Two blades of a pair of poultry shears cross on this part. The lower blade must turn on it; the upper blade must be fixed to it. Heights are from the sliding plane between them.

- Lower blade: 0 to −3.75 mm, 8 mm bore.
- Thrust washer under it: 0.5 mm thick, 8.4 mm bore, 15 mm rim.
- Upper blade: 0 to 3.75 mm, tapped M6 × 1, with a 7.2 mm countersink 0.6 mm deep at the sliding plane.
- Lock nut on top: M6, 3.4 mm high, tightened with 3 N m.
- Room below: down to −7 mm, level with the handles.
- The owner sets the play from below with a common screwdriver, and holds the part still while tightening the nut.
- Worst load: 1,770 N sideways between the blades, from a hard cut at the throat.
- Wet, washed hot. 60,000 a year.

The load bends the part where it enters the upper blade's thread. It acts about 3 mm from there, and the M6 core has a section modulus of 10.7 mm³: 1,770 × 3 / 10.7 = about 500 MPa. Soft stainless would yield, so I use 420, hardened and tempered.

The shank is 7.9 mm, a running fit in the 8 mm bore. It stops 1 mm below the sliding plane, so the bolt can be screwed further in as the joint wears. Pressure on the bore is 1,770 / (7.9 × 2.75) = 81 MPa.

The 15 mm head covers the washer and ends level with the handles. Its slot is 1.4 mm wide and 1.2 mm deep. The 1.2 × 8 screwdriver it is meant for has a blade 1.2 mm thick, so a 1.2 mm slot would leave no clearance; this one leaves 0.2 mm. Above the shank, a 5.35 mm neck lets the rolled thread run out, and the thread ends 0.3 mm above the nut.

Apart from that neck the diameters fall from head to tip, so the blank can be cold headed.

CAD program (OpenSCAD, mm):

```openscad
/* Pivot bolt. */

$fn = 96;

STEEL = 4;
GRIND = 0.25;  // ground off the inner face at the pivot
BLADE = STEEL - GRIND;
SCALE = 5;
MID = SCALE + STEEL / 2;  // height of the sliding faces over the table
PIVOT_D = 8;
PIVOT_PLAY = 0.1;
END_PLAY = 0.01;
THREAD = 6;  // M6
PITCH = 1;
NECK_D = THREAD - 0.65 * PITCH;  // the rolled thread runs out between the shank and the upper half
SHANK_TOP = -1;
WASHER_H = 0.5;
HEAD_D = 15;
HEAD_R = 1.5;
DRIVE_W = 1.4;  // slotted for a 1.2 x 8 screwdriver, with 0.2 clearance
DRIVE_DEPTH = 1.2;
NUT_H = 3.4;
SHANK_R = (PIVOT_D - PIVOT_PLAY) / 2;
HEAD_TOP = -BLADE - WASHER_H - END_PLAY;
BOLT_TOP = BLADE + NUT_H + 0.3;

// [radius, height, fillet]
BOLT = [
    [0, -MID, 0],
    [HEAD_D / 2, -MID, HEAD_R],
    [HEAD_D / 2, HEAD_TOP, 0.3],
    [SHANK_R, HEAD_TOP, 0.2],
    [SHANK_R, SHANK_TOP, 0.3],
    [NECK_D / 2, SHANK_TOP, 0.4],
    [NECK_D / 2, SHANK_TOP + 0.7 * PITCH, 0],
    [THREAD / 2, SHANK_TOP + PITCH, 0],
    [THREAD / 2, BOLT_TOP, 0.4],
    [0, BOLT_TOP, 0]
];

eps = 0.01;

function xz(p) = [p[0], p[1]];
function unit(v) = v / norm(v);

// Fillet at the square corner p, between its neighbours a and b.
function fillet(a, p, b, r) =
    let (u = unit(a - p), v = unit(b - p), steps = ceil($fn / 4))
    [for (k = [0:steps])
        let (t = 90 * k / steps)
        p + r * (u * (1 - sin(t)) + v * (1 - cos(t)))];

// A round piece about z.
module revolved(profile) {
    n = len(profile);
    rotate_extrude()
        polygon([
            for (i = [0:n - 1])
                let (p = xz(profile[i]), r = profile[i][2])
                each r > 0
                    ? fillet(xz(profile[i - 1]), p, xz(profile[(i + 1) % n]), r)
                    : [p]
        ]);
}

module bolt() {
    difference() {
        revolved(BOLT);
        translate([-HEAD_D, -DRIVE_W / 2, -MID - eps])
            cube([2 * HEAD_D, DRIVE_W, DRIVE_DEPTH + eps]);
    }
}

bolt();
```
